Two drive wheels of a small robot slide up and down separately. A bar must tie their travel, so that the body resists leaning. Datum: the robot's middle plane (x = 0) and the wheels' axle line (y = 0); all at one height in mid travel.

- Ends turn in plain bushes of 8 mm bore along x, at y = 34. The bushes' inner faces are at x = ±119, and the bores' conical floors begin at ±131.5, 10 mm across, and come to a point at ±134.5.
- The middle turns in two open slots, 8.3 high, at x = ±76, y = 104, and may slide a few millimetres in y.
- At x = 0 it passes between a battery tray ending at y = 94 and a pillar starting at y = 117.
- Both wheels travel 18 mm down and 18.5 up.
- Stiffness between the ends: at least 20 N/mm.
- Worst load: 215 N up at one end and down at the other.
- Dry indoor use, 2,000 a year.

The bushes call for an 8 mm round bar, and the wheels' difference in height has to twist it. One bright C45 rod, bent four times in one plane and zinc-plated, does this without joints.

The legs are 70 mm long and stand at x = ±105, which leaves 10 mm to the bushes' flanges. Bends of 12 mm radius still leave 15 mm of straight rod at each end for the bush. Stiffness between the ends comes to about 24 N/mm.

At 215 N the middle carries 215 × 70 = 15 N m of torsion. At the slots there is also 215 × 48 = 10 N m of bending. Together that is about 330 MPa, under the 500 or more at which bright-drawn C45 yields.

The ends reach x = ±132.1, about 0.3 mm short of the bores' cones, so the bar needs no clips to stay in place endwise. Small chamfers let it enter the bushes.

The part in CadQuery (millimetres):

```python
"""Roll bar. Ties the two wheels' travel together, so that the body stands on their track and not on the castors' alone. z counts from the floor."""

import cadquery as cq

LEAD_IN = 0.5
ROLL_BAR_D, ROLL_BAR_BEND, ROLL_BAR_X, ROLL_BAR_END = 8, 12, 105, 132.1  # 24 N/mm between the wheels, or 54 N m a degree of heel
ROLL_BAR_Y, ROLL_BAR_Z, ROLL_BAR_LEG = 104, 112, 70
BUSH_Y = ROLL_BAR_Y - ROLL_BAR_LEG

path = (
    cq.Workplane("XY", origin=(0, 0, ROLL_BAR_Z))
    .moveTo(-ROLL_BAR_END, BUSH_Y)
    .lineTo(-ROLL_BAR_X - ROLL_BAR_BEND, BUSH_Y)
    .tangentArcPoint((ROLL_BAR_BEND, ROLL_BAR_BEND))
    .lineTo(-ROLL_BAR_X, ROLL_BAR_Y - ROLL_BAR_BEND)
    .tangentArcPoint((ROLL_BAR_BEND, ROLL_BAR_BEND))
    .lineTo(ROLL_BAR_X - ROLL_BAR_BEND, ROLL_BAR_Y)
    .tangentArcPoint((ROLL_BAR_BEND, -ROLL_BAR_BEND))
    .lineTo(ROLL_BAR_X, BUSH_Y + ROLL_BAR_BEND)
    .tangentArcPoint((ROLL_BAR_BEND, -ROLL_BAR_BEND))
    .lineTo(ROLL_BAR_END, BUSH_Y)
)

bar = (
    cq.Workplane("YZ", origin=(-ROLL_BAR_END, BUSH_Y, ROLL_BAR_Z))
    .circle(ROLL_BAR_D / 2)
    .sweep(path)
    .faces("%PLANE")
    .edges()
    .chamfer(LEAD_IN)
)

result = bar
```
